300 right feet a year are needed for a 495 g walking robot that must balance on one of them.

Datum: the ankle's roll axis, which runs front to back 17.5 mm above the floor. The ankle's housing is 15.5 mm high with 3.2 mm corners, and reaches 21.5 mm outward and 11.5 mm inward. It rolls on the foot by 19° toward its outer end and 30° the other way.

Its servo points rearward, the tab plane 3 mm behind the leg's vertical centre line. The single-arm horn (arm 14.6 mm long) ends 15.2 mm behind that plane, and the shaft has an M2 thread. The housing ends 20.5 mm ahead of the plane, where a 3 mm pin sticks out 2.4 mm.

The left foot's axis is 44 mm away, and the feet must pass each other. The table is dry and level.

The sole is 78.5 mm long and 43 mm wide, but set 7 mm outward. It reaches 28.5 mm out and only 14.5 mm in, which leaves 15 mm between two such feet side by side.

The plate is 3.5 mm thick, its top 14 mm below the axis. At 19° the housing's long end comes down 13.5 mm, so 0.5 mm remains.

Two 6 mm lugs, 34 mm apart, hold the ankle. The front one has a blind hole for the pin and stays smooth. The rear one takes the horn, clamped to the shaft by an M2 × 6 screw.

The foot is printed in ABS filament, sole down, without support. The lugs then bend across the layers when they are sprung over the ankle. At an estimated 40 N, with the pin's catch 1.7 mm above the axis, the front root sees 40 × 15.7 / 135 = 4.7 MPa, and a 2 mm fillet eases it. The rear root is weaker: the horn's groove, 3.6 mm wide and 2.2 mm deep, cuts through its fillet and leaves a section modulus of 119 mm³. With the horn's catch 3.7 mm above the axis, it sees 40 × 17.7 / 119 = 5.9 MPa. The snap is still to be tested.

CAD program (FreeCAD, mm):

```python
"""Right foot."""

import math

import FreeCAD as App
import Part
from FreeCAD import Vector

CASE_UP = 6.5
COLLAR_H = 4
SPLINE_H = 3
COLLAR_TOP = CASE_UP + COLLAR_H
HORN_HUB = 7
HORN_ROOT = 5.4
HORN_TIP = 3.6
HORN_REACH = 14.6
HORN_HOLES = 5
HORN_HOLE_PITCH = 2
HORN_TOP = COLLAR_TOP + SPLINE_H + 1.7
HORN_HOLE_X = [HORN_REACH - HORN_TIP / 2 - k * HORN_HOLE_PITCH for k in range(HORN_HOLES)]
FORK_SCREW = (6, 4, 1.6)
SCREW_HOLE = 2.4
PLAY = 0.2
LEAD_IN = 0.4
EDGE = 1.5
HUB_PLAY = 0.1
SLEEVE_D = 20.5
DOWEL_D = 3
DOWEL_OUT = 2.4
DOWEL_END = 0.4
ROLL_CATCH = (0.3, 1.2)
RAMP_L, RAMP_LEAD = 7.5, 0.8  # the ramps of horn and pin begin so far above the axis, and so much deeper than horn and pin reach
FORK_GAP, HORN_FACE = 0.5, 13  # a fork's inner faces: off the sleeve's bottom, and over the tabs
IDLE_FACE = SLEEVE_D + FORK_GAP
FORK_W = 16
FORK_T = 6
WEB_LOW, WEB_T = COLLAR_TOP + 0.3, 5.5  # from the tabs; here they only set the screw's seat
FORK_SEAT = WEB_LOW + WEB_T  # where the head of a screw through a fork bears
SOLE = 17.5
ROLL_X = 3
SHIN_BLEND = 3
SOLE_T, SOLE_MID, SOLE_ROWS = 3.5, 7, [(-41.5, 13.5), (-19, 21.5), (14, 21.5), (37, 9)]  # rows: x, half width
LUG_R, LUG_IN, LUG_OUT, LUG_ROOT, LUG_CROWN = 8, 6, 16.5, 2, 55  # the crown's arc ends at LUG_CROWN degrees


def slant(angle):
    return math.cos(math.radians(angle)), math.sin(math.radians(angle))


def tangent_point(point, centre, radius, side):
    """Where a line from point touches a circle."""
    dx, dy = point[0] - centre[0], point[1] - centre[1]
    turn = math.atan2(dy, dx) + side * math.acos(radius / math.hypot(dx, dy))
    return centre[0] + radius * math.cos(turn), centre[1] + radius * math.sin(turn)


def top_face(part):
    """The highest level face."""
    level = [f for f in part.Faces if isinstance(f.Surface, Part.Plane) and abs(f.Surface.Axis.z) > 0.999]
    return max(level, key=lambda f: f.CenterOfMass.z)


# z is the horn's output, and x is along the horn
FOOT_HORN = App.Placement(Vector(ROLL_X, 0, 0), App.Rotation(Vector(0, 1, 0), 90))


def horn_outline(z):
    """The horn's arm; its hub lies within the hub's seat."""
    tip = HORN_HOLE_X[0]
    arm = Part.makePolygon([
        Vector(tip, HORN_TIP / 2, z),
        Vector(0, HORN_ROOT / 2, z),
        Vector(0, -HORN_ROOT / 2, z),
        Vector(tip, -HORN_TIP / 2, z),
    ])
    end = Part.Arc(Vector(tip, -HORN_TIP / 2, z), Vector(tip + HORN_TIP / 2, 0, z), Vector(tip, HORN_TIP / 2, z))
    return Part.Face(Part.Wire(arm.Edges + [end.toShape()]))


def ramp(width, face, end, catch):
    """The way of a horn or pin from an arm's tip. It begins deeper than the seat and rises to a catch, behind which the arm springs back"""
    crest, mouth = end - math.copysign(catch, end), end + math.copysign(RAMP_LEAD, end)
    points = [(0, face), (0, crest), (-width / 2, crest), (-RAMP_L, mouth), (-FORK_W, mouth), (-FORK_W, face), (0, face)]
    profile = Part.makePolygon([Vector(x, -width / 2, z) for x, z in points])
    return Part.Face(profile).extrude(Vector(0, width, 0))


def horn_seat(catch):
    face = HORN_FACE - SHIN_BLEND
    arm = horn_outline(face).extrude(Vector(0, 0, HORN_TOP - face))
    hub = Part.makeCylinder(HORN_HUB / 2 + HUB_PLAY, HORN_TOP - face, Vector(0, 0, face))
    way = ramp(HORN_HUB + 2 * PLAY, HORN_FACE - LEAD_IN, HORN_TOP, catch)
    return arm.fuse(hub).fuse(way).removeSplitter()


def snap_seats(horn_catch, pin_catch):
    """Blind seats in the two arms of a fork, into which horn and pin snap behind square catches."""
    depth = DOWEL_OUT + DOWEL_END
    pin = Part.makeCylinder((DOWEL_D + PLAY) / 2, depth, Vector(0, 0, -SLEEVE_D - depth))
    way = ramp(DOWEL_D + 2 * PLAY, -SLEEVE_D, -SLEEVE_D - DOWEL_OUT, pin_catch)
    return horn_seat(horn_catch).fuse(pin.fuse(way)).removeSplitter()


def roll_seats():
    """A fork whose front is smooth: a screw from behind clamps arm and horn to the spline."""
    hole = Part.makeCylinder(SCREW_HOLE / 2, FORK_T, Vector(0, 0, HORN_TOP))
    head = Part.makeCylinder(FORK_SCREW[1] / 2 + PLAY, FORK_T, Vector(0, 0, FORK_SEAT))
    return snap_seats(*ROLL_CATCH).fuse(hole.fuse(head)).removeSplitter()


def make_right_foot():
    top = SOLE_T - SOLE

    inner, outer = Vector(0, -LUG_IN, top - 1), Vector(0, LUG_OUT, top - 1)
    flank = Vector(0, *tangent_point((-LUG_IN, top - 1), (0, 0), LUG_R, -1))
    out = Vector(0, *slant(LUG_CROWN))
    crown = out * LUG_R
    # the outer arc leaves the crown's arc tangentially, so its centre is on the same radius
    chord = outer - crown
    radius = -chord.dot(chord) / (2 * chord.dot(out))
    centre = crown - out * radius
    middle = centre + ((crown + outer) * 0.5 - centre).normalize() * radius
    profile = Part.Face(Part.Wire([
        Part.LineSegment(outer, inner).toShape(),
        Part.LineSegment(inner, flank).toShape(),
        Part.Arc(flank, Vector(0, 0, LUG_R), crown).toShape(),
        Part.Arc(crown, middle, outer).toShape(),
    ]))
    lug = profile.extrude(Vector(FORK_T, 0, 0))
    rims = [e for e in lug.Edges if e.CenterOfMass.z > top and e.BoundBox.XLength < FORK_T / 2]
    lug = lug.makeFillet(EDGE, rims)
    lugs = [lug.translated(Vector(face, 0, 0)) for face in (ROLL_X - IDLE_FACE - FORK_T, ROLL_X + HORN_FACE)]

    points = [Vector(x, SOLE_MID - half, -SOLE) for x, half in SOLE_ROWS]
    points += [Vector(x, SOLE_MID + half, -SOLE) for x, half in SOLE_ROWS[::-1]]
    plate = Part.Face(Part.makePolygon(points + points[:1])).extrude(Vector(0, 0, SOLE_T))
    plate = plate.makeFillet(3, [e for e in plate.Edges if e.BoundBox.ZLength > SOLE_T / 2])
    foot = plate.multiFuse(lugs).removeSplitter()

    face = top_face(foot)
    roots = [e for w in face.Wires if not w.isSame(face.OuterWire) for e in w.Edges]
    foot = foot.makeFillet(LUG_ROOT, roots)
    foot = foot.makeFillet(0.8, top_face(foot).OuterWire.Edges)
    foot = foot.makeChamfer(LEAD_IN, [e for e in foot.Edges if e.CenterOfMass.z < -SOLE + 0.01])

    seats = roll_seats().transformed(FOOT_HORN.toMatrix())
    return foot.cut(seats).removeSplitter()


result = make_right_foot()
Part.show(result)
```
